Design the hub that joins a rubber tyre to a gearmotor on a small classroom robot. The motor's 3 mm shaft, 2.5 mm over its flat, ends 9.3 mm from the gearbox's front face, with the flat starting at 2 mm; a bush 4 mm across stands 0.7 mm out of that face. The tyre is 7 mm wide, with its middle 5.5 mm from the face. Its bore is moulded at 26.3 mm, with a central groove 27.9 mm across and 2 mm wide, interrupted by six equally spaced lugs 3 mm wide, and it needs 0.7 mm of stretch on the diameter. The hub passes 50 N mm at stall and 45 N of radial load, and must stay on the shaft without a screw. We need 4,000 a year, from a press without side cores.

I mould it in ABS, parted in the middle of the rim's rib, where the tyre hides the gate. The stretch sets the rim at 27 mm and the rib at 28.6 by 2 mm, with six 3 mm gaps for the lugs.

The D bore is 0.05 mm clear all round. Four small ribs in its outer 3.5 mm are squeezed 0.1 mm each: the hub slides on straight before it grips, and shaft tolerance goes into the ribs. The flat carries the torque, 50 N mm / 1.1 mm = 45 N along 7 mm.

Three spokes, 3 mm wide, leave three windows that save plastic and cooling time. Where each spoke meets the rim, a blind hole 2.4 mm across from the inner face thins the lump that would sink, and stops 1.6 mm short of the outer face. The inner face is dished 1.2 mm.

CAD program (build123d, mm):

```python
"""Wheel hub. The mould parts at z = 0; the outer face is at +z."""

import math
from build123d import *

UP = (Align.CENTER, Align.CENTER, Align.MIN)
DOWN = (Align.CENTER, Align.CENTER, Align.MAX)
WHEEL_W = 7
RIM_D = 27
RIB_D, RIB_W = 28.6, 2  # locates the tyre
KEYS, KEY_W = 6, 3  # gaps in the rib, which lugs of the tyre fill
DISH_D, DISH_DEPTH = 23.6, 1.2  # in the inner face
BOSS_D = 7
SPOKES, SPOKE_W = 3, 3
OPENING_IN_D, OPENING_OUT_D, OPENING_R = 8.4, 19.6, 2
OPENING_TURN = 24  # from the shaft's flat to the middle of an opening
CORE_AT, CORE_D, CORE_DEPTH = 10.2, 2.4, 5.4  # where each spoke meets the rim, from the inner face
BORE_PLAY = 0.1  # round the 3 mm D shaft
CRUSH, CRUSH_D, CRUSH_L = 0.1, 0.6, 3.5  # ribs in the bore, which the shaft squeezes by this much a side
CRUSH_WAYS, CRUSH_X = (215, 325), 0.65  # two on the round, two on the flat
LEAD_IN = 0.4
DRAFT = 1
SHAFT_D = 3
SHAFT_FLAT = 2.5


def row(count, pitch, y=0):
    return [((k - (count - 1) / 2) * pitch, y) for k in range(count)]


def d_section(diameter, over_flat):
    with BuildSketch() as section:
        Circle(diameter / 2)
        with Locations((0, over_flat - diameter / 2)):
            Rectangle(diameter, diameter, align=(Align.CENTER, Align.MIN), mode=Mode.SUBTRACT)
    return section.sketch


def hub_openings():
    with BuildSketch() as openings:
        Circle(OPENING_OUT_D / 2)
        Circle(OPENING_IN_D / 2, mode=Mode.SUBTRACT)
        with PolarLocations(OPENING_OUT_D / 4, SPOKES, start_angle=270 - OPENING_TURN):
            Rectangle(OPENING_OUT_D / 2 + 1, SPOKE_W, mode=Mode.SUBTRACT)
        fillet(openings.vertices(), OPENING_R)
    return openings.sketch


def tyre_keys(inside_d):
    with BuildSketch() as keys:
        with PolarLocations(RIM_D / 2, KEYS, start_angle=180 / KEYS):
            Rectangle(2 * (RIB_D - RIM_D), KEY_W)
        Circle(inside_d / 2, mode=Mode.SUBTRACT)
    return keys.sketch


half = WHEEL_W / 2
openings, keys, bore = hub_openings(), tyre_keys(RIM_D), d_section(SHAFT_D + BORE_PLAY, SHAFT_FLAT + BORE_PLAY)
with BuildPart() as hub:
    with BuildSketch(Plane.XZ) as section:
        Polygon((0, -half), (BOSS_D / 2 - 0.3, -half), (BOSS_D / 2, DISH_DEPTH - half), (DISH_D / 2 - 0.3, DISH_DEPTH - half), (DISH_D / 2, -half),
                (RIM_D / 2 - LEAD_IN, -half), (RIM_D / 2, LEAD_IN - half), (RIM_D / 2, -RIB_W / 2), (RIB_D / 2 - LEAD_IN, -RIB_W / 2), (RIB_D / 2, LEAD_IN - RIB_W / 2),
                (RIB_D / 2, RIB_W / 2 - LEAD_IN), (RIB_D / 2 - LEAD_IN, RIB_W / 2), (RIM_D / 2, RIB_W / 2),
                (RIM_D / 2, half - LEAD_IN), (RIM_D / 2 - LEAD_IN, half), (0, half), align=None)
        fillet([v for v in section.vertices() if abs(v.Y - DISH_DEPTH + half) < 1e-6], 0.7)
    revolve(axis=Axis.Z)
    extrude(keys, amount=RIB_W / 2, both=True, mode=Mode.SUBTRACT)
    for opening in openings.faces():
        for way in (1, -1):
            extrude(opening, amount=half, dir=(0, 0, way), taper=-DRAFT, mode=Mode.SUBTRACT)
    fillet([e for w in hub.faces().sort_by(Axis.Z)[-1].inner_wires() for e in w.edges()], 0.5)
    with Locations((0, 0, -half)):
        with PolarLocations(CORE_AT, SPOKES, start_angle=270 - OPENING_TURN):
            Cone(CORE_D / 2, CORE_D / 2 - CORE_DEPTH * math.tan(math.radians(DRAFT)), CORE_DEPTH, align=UP, mode=Mode.SUBTRACT)
    fillet(hub.edges().filter_by_position(Axis.Z, CORE_DEPTH - half - 0.01, CORE_DEPTH - half + 0.01).filter_by(GeomType.CIRCLE), 0.7)
    extrude(bore, amount=half, both=True, mode=Mode.SUBTRACT)  # 3 mm D shaft
    chamfer([e for e in hub.edges().group_by(Axis.Z)[0] if math.hypot(*tuple(e @ 0.5)[:2]) < SHAFT_D / 2 + BORE_PLAY], LEAD_IN * 0.75)
    out = CRUSH_D / 2 - CRUSH
    on_round = [Vector(SHAFT_D / 2 + out, 0).rotate(Axis.Z, way) for way in CRUSH_WAYS]
    with Locations(*on_round, *row(2, 2 * CRUSH_X, SHAFT_FLAT - SHAFT_D / 2 + out)):
        with Locations((0, 0, half - CRUSH_L)):
            Cylinder(CRUSH_D / 2, CRUSH_L, align=UP)
            Cone(out - BORE_PLAY, CRUSH_D / 2, 1.5, align=DOWN)  # lead-in

result = hub.part
```
